At the back of our hydraulic pump the port block has an opening in line with the shaft. Please design the cover that closes it.

The datum is the block's flat rear face and the shaft axis. The opening is a 40 mm bore. Its mouth widens by 1 mm on the radius over the first 3 mm, to lead a seal in. Around it are four M8 threads on a 68 mm circle, at 45° to the upright.

Behind the opening stands mineral oil at case pressure, 4 bar at most. Outside is workshop air. Nothing moves against the cover, but it comes off for service and must seal again afterwards. We build 1,200 pumps a year, one cover each, and want no special tooling for it.

Four bar on a 40 mm opening pushes with only 0.4 × 1,257 = 500 N, so sealing decides this part, not strength. It is a round shape, turned from ductile iron bar and drilled, which needs no pattern.

A solid spigot, 10 mm long and 39.94 mm across, enters the bore and carries the O-ring. The ring seals on the bore wall, so it does not depend on how hard the screws are tightened. Its groove starts 3 mm from the flange, just where the bore's widened mouth ends. With 2.35 mm from its floor to the bore wall, it squeezes a 3 mm cord by about a fifth. The spigot's tip is chamfered to find the bore.

The flange is 90 mm across, which leaves 4.5 mm outside the 13 mm heads of the M8 screws, and 8 mm thick. Its four holes are 9 mm.

The part in CadQuery (millimetres):

```python
"""Rear cover."""

import cadquery as cq

EDGE, LEAD_IN = 0.5, 1.5  # chamfers: plain, and where a fit enters
PLAY = 0.03
GROOVE_W = 4
GROOVE_DEPTH = 2.35
THROUGH_D, REAR_COVER_D, REAR_COVER_T, REAR_COVER_CIRCLE = 40, 90, 8, 68

REAR_COVER = [(0, -10), (THROUGH_D / 2 - EDGE, -10), (THROUGH_D / 2 - PLAY, LEAD_IN - 10), (THROUGH_D / 2 - PLAY, 0),
              (REAR_COVER_D / 2, 0), (REAR_COVER_D / 2, REAR_COVER_T - 1), (REAR_COVER_D / 2 - 1, REAR_COVER_T),
              (0, REAR_COVER_T)]
REAR_COVER_GROOVE = (
    cq.Workplane("XY", origin=(0, 0, -7))
    .circle((THROUGH_D + 1) / 2)
    .circle(THROUGH_D / 2 - GROOVE_DEPTH)
    .extrude(GROOVE_W)
)

cover = (
    cq.Workplane("XZ")
    .polyline(REAR_COVER)
    .close()
    .revolve(360, (0, 0), (0, 1))
    .cut(REAR_COVER_GROOVE)
    .faces(">Z")
    .workplane(origin=(0, 0, REAR_COVER_T))
    .polarArray(REAR_COVER_CIRCLE / 2, 45, 360, 4)
    .hole(9, REAR_COVER_T + 1)
)

result = cover
```
